A pump carriage needs something to interrupt a fixed slotted photosensor 2 mm before the top of its stroke. The height must be adjustable by about 1 mm either way, because the sensor's switching point varies.

Take the lower of two M3 threads in the carriage's flat rear face as datum. The second thread is 7.5 mm above it. Seen from behind, the face runs from 4.5 mm left of the datum to 19.5 mm right of it, and the last 0.9 mm at each end is rounded off. The sensor's slot is 5 mm wide and its middle lies 7.5 mm to that longer side. The slot is open from 6.5 to 15 mm behind the face. With the carriage at home, the beam is 29.7 mm above the datum.

The sensor body must not be touched. There is no load beyond the carriage's own acceleration. Make 300 a year for a dry indoor cabinet.

The target is only a thin blade in a 5 mm slot, so sheet is enough: steel DC01, 1 mm, laser-cut, folded once and zinc-plated.

One leg lies on the carriage and takes the screws. The other stands out 13 mm to the rear. Both are 16.5 mm high, and from the second leg a 6 mm wide blade rises to 36.2 mm. At home its tip is 2 mm above the beam, so it cuts the beam 2 mm earlier. The blade runs from 7 to 13 mm behind the face. That leaves 0.5 mm to the slot's floor and 2 mm at each side.

The screw holes are upright slots, 3.4 mm wide with 2 mm of travel, which gives 1 mm of setting each way. Between the two slots 2.1 mm of metal remains. The bend has a 1 mm inside radius, equal to the sheet.

CAD program (OpenSCAD, mm):

```openscad
// Home flag. Its blade cuts the photosensor's beam a little before home, at a height that is set in its slots.
//
// x runs to the rear from the carriage's face, y = 0 is the middle of the blade's thickness, and z = 0 is the flag's lower edge.
// The lower thread, the brief's datum, lies at y = -7.5, z = 4.5.

$fn = 96;
eps = 0.01;

CLEARANCE = 3.4;  // M3
STROKE = 60;
OVERTRAVEL = 1;
BACK_OFF = 0.2;  // home lies BACK_OFF below where the nut meets the top block
MOTOR_Z = 38;
BEARING_BLOCK_T = 16;
TOP_BLOCK_T = 9;
CARRIAGE_Z = MOTOR_Z + BEARING_BLOCK_T + STROKE + OVERTRAVEL;
CARRIAGE_H = 58.8;
NUT_FLANGE_T = 5;
NUT_Z = CARRIAGE_Z + CARRIAGE_H;
TOP_BLOCK_Z = NUT_Z + NUT_FLANGE_T + BACK_OFF;
BLOCK_MID_Z = TOP_BLOCK_Z + TOP_BLOCK_T / 2;
SHEET_T = 1;
BEND_R = 1;
FLAG_Z = [NUT_Z - 24.5, NUT_Z - 8];
FLAG_FOOT = 12;
FLAG_REACH = 13;
FLAG_BLADE_W = 6;
FLAG_TRAVEL = 2;
FLAG_LEAD = 2;  // the last stretch before home, in which the carriage creeps
FLAG_SCREWS = [for (z = [4.5, 12]) [-7.5, z]];  // (y, height above the flag's lower edge)

FLAG_H = FLAG_Z[1] - FLAG_Z[0];
FLAG_TIP = BLOCK_MID_Z + FLAG_LEAD - FLAG_Z[0];

// Points on an arc about c, from angle a to angle b.
function arc(c, r, a, b, n = $fn / 4) =
    [for (i = [0:n]) let (t = a + (b - a) * i / n) c + r * [cos(t), sin(t)]];

// The section of the folded strip: the blade's leg along x, the foot along -y.
module folded(reach, foot, thickness, radius) {
    bend = [radius + thickness, -radius - thickness / 2];
    polygon(concat(
        [[reach, thickness / 2]],
        arc(bend, radius + thickness, 90, 180),
        [[0, -foot], [thickness, -foot]],
        arc(bend, radius, 180, 90),
        [[reach, -thickness / 2]]
    ));
}

// An upright slot, with its length measured between the centres of its ends.
module slot(length, d) {
    hull()
        for (y = [-length / 2, length / 2])
            translate([0, y]) circle(d = d);
}

difference() {
    union() {
        linear_extrude(FLAG_H)
            folded(FLAG_REACH, FLAG_FOOT, SHEET_T, BEND_R);
        translate([FLAG_REACH - FLAG_BLADE_W, -SHEET_T / 2, 0])
            cube([FLAG_BLADE_W, SHEET_T, FLAG_TIP]);
    }
    translate([-eps, 0, 0])
        rotate([90, 0, 90])
            linear_extrude(SHEET_T + 2 * eps)
                for (p = FLAG_SCREWS)
                    translate(p) slot(FLAG_TRAVEL, CLEARANCE);
}
```
